A drone's camera head tilts between a motor on one side and an idler bearing on the other. This part carries both and hangs on rubber dampers.

Datum: the tilt axis, at the head's middle.
- Motor and idler: outer faces 17.9 mm to either side, each 17.6 mm in diameter.
- Motor: 6.96 mm spigot, 0.5 mm long; M1.6 threads 6.2 mm from the axis, one above and two 30° below the horizontal. It alone locates the head.
- Idler: three M1.6 threads at the same radius, straight down and 60° to either side. It must settle 0.7 mm fore and aft before tightening, and it floats 0.6 mm each way along the axis.
- A 1.2 mm camera lead, already threaded, leaves along the axis on the idler side. This part slides on from behind.
- The head sweeps a 13.7 mm radius to the rear.
- Dampers: for 3 mm holes in 1 mm plate, 16.5 mm behind the axis, at ±13.6 mm, 11.2 mm up, and ±9.5 mm, 14.5 mm down.
- Cooling air passes from front to rear.
- Crash: 20 g head at 100 g.
- 1,000 a year.

The dampers want 1 mm plate, so the whole part is a fork cut from 1 mm 5052-H32, which bends well, with both arms folded forward.

The back plate's front face is 15.5 mm behind the axis and clears the turning head by 1.8 mm. An 18 × 12 mm window lets the air through.

In a sideways crash the floating idler gives no support, so one arm takes all 20 N. At the bend, 20 × 15.5 / (16.8 × 1² / 6) is about 110 MPa, and the sheet yields at roughly 190.

The motor arm's 7 mm bore is reamed, because the motor's spigot is centred in it. The motor's screws have round holes. The idler's stand in 3 × 2 mm slots, which give 0.7 mm each way.

A 2 mm slot runs from the idler's bore to the arm's tip and flares at its mouth. The arm slides over the lead without shearing it. The arms stand 35.8 mm apart and the motor's spigot juts 0.5 mm beyond that, so the idler is held 0.55 mm inward until the spigot can enter its bore.

CAD program (CadQuery, mm):

```python
"""Cradle. The tilt axis runs along x at y = -72, z = 43; the front is toward -y, up is +z, and the motor sits on +x."""

import math
import cadquery as cq

CLEAR = {1.4: 1.6, 1.6: 1.8, 1.7: 1.9, 2: 2.2}
TILT_Y = -72
TILT_Z = 43
HEAD_W = 26.6
DISC_T = 1.2
DISC_X = HEAD_W / 2
TILT_CASE_X = (DISC_X + DISC_T + 0.2, 17.9)
TILT_SCREW_R = 6.2
CRADLE_SLOT = 2
CRADLE_SLOT_LEAD = 0.8
IDLER_SLOT = (3, 2)
SHEET_T, BEND_R = 1, 1
CRADLE_Y, CRADLE_ARM_R, CRADLE_BORE = -56.5, 8.4, 7
DAMPER_HOLE = 3
EAR_R = 3.2
DAMPERS = [(-13.6, 54.2), (13.6, 54.2), (-9.5, 28.5), (9.5, 28.5)]


def polar(r, degrees):
    return r * math.cos(math.radians(degrees)), r * math.sin(math.radians(degrees))


def mirrored(half):
    """The corners of a symmetric outline, from those of its right half."""
    return [*half, *[(-u, v) for u, v in reversed(half)]]


TILT_SCREWS = [polar(TILT_SCREW_R, 90 + 120 * k) for k in range(3)]
IDLER_SCREWS = [polar(TILT_SCREW_R, 210 + 60 * k) for k in range(3)]  # straight down and 60 degrees to either side


def damper_plate(bottom):
    """The back plate: an ear for each damper."""
    (x1, z1), (x0, z0) = DAMPERS[1], DAMPERS[3]
    half = [(x0 + EAR_R, bottom), (x0 + EAR_R, TILT_Z - CRADLE_ARM_R), (x1 + EAR_R, TILT_Z - CRADLE_ARM_R),
            (x1 + EAR_R, z1 + EAR_R)]
    return (
        cq.Workplane("XZ", origin=(0, CRADLE_Y + SHEET_T, 0))
        .polyline(mirrored(half)).close().extrude(SHEET_T)
        .edges("|Y and (<Z or >Z)").fillet(EAR_R - 0.2)
        .pushPoints(DAMPERS).circle(DAMPER_HOLE / 2).cutBlind(SHEET_T)
    )


def cradle_slot():
    """From the idler arm's bore to its tip, with a flared mouth: the arm slides on over the camera's lead."""
    half, flare = CRADLE_SLOT / 2, CRADLE_SLOT_LEAD
    side = [(half - CRADLE_BORE / 2, half), (flare - CRADLE_ARM_R, half), (-CRADLE_ARM_R, half + flare)]
    return [*side, *[(u, -v) for u, v in reversed(side)]]


def make_cradle():
    """A bent fork that carries tilt motor and idler."""
    x, back = TILT_CASE_X[1], CRADLE_Y + SHEET_T
    middle = cq.Workplane("XY", origin=(0, TILT_Y, TILT_Z))
    axis = cq.Workplane("YZ", origin=(0, TILT_Y, TILT_Z))

    inside = (
        middle.box(2 * x, CRADLE_Y - TILT_Y, 2 * CRADLE_ARM_R, centered=(True, False, True))
        .edges("|Z and >Y").fillet(BEND_R)
    )
    cradle = (
        middle.box(2 * (x + SHEET_T), back - TILT_Y, 2 * CRADLE_ARM_R, centered=(True, False, True))
        .edges("|Z and >Y").fillet(BEND_R + SHEET_T)
        .cut(inside)
        .union(damper_plate(DAMPERS[3][1] - EAR_R))
    )
    for side in (x, -x - SHEET_T):
        cradle = cradle.union(axis.workplane(offset=side).circle(CRADLE_ARM_R).extrude(SHEET_T))

    # the window for the air
    window = (
        cq.Workplane("XZ", origin=(0, back, TILT_Z))
        .rect(18, 12).extrude(SHEET_T)
        .edges("|Y").fillet(3)
    )
    motor_holes = (
        axis.circle(CRADLE_BORE / 2).extrude(x + SHEET_T)
        .pushPoints(TILT_SCREWS).circle(CLEAR[1.6] / 2).extrude(x + SHEET_T)
    )
    # the idler finds its place before its screws are tightened
    idler_holes = (
        axis.circle(CRADLE_BORE / 2).extrude(-x - SHEET_T)
        .pushPoints(IDLER_SCREWS).slot2D(*IDLER_SLOT).extrude(-x - SHEET_T)
    )
    idler_slot = axis.polyline(cradle_slot()).close().extrude(-x - SHEET_T)
    return cradle.cut(window).cut(motor_holes).cut(idler_holes).cut(idler_slot)


result = make_cradle()
```
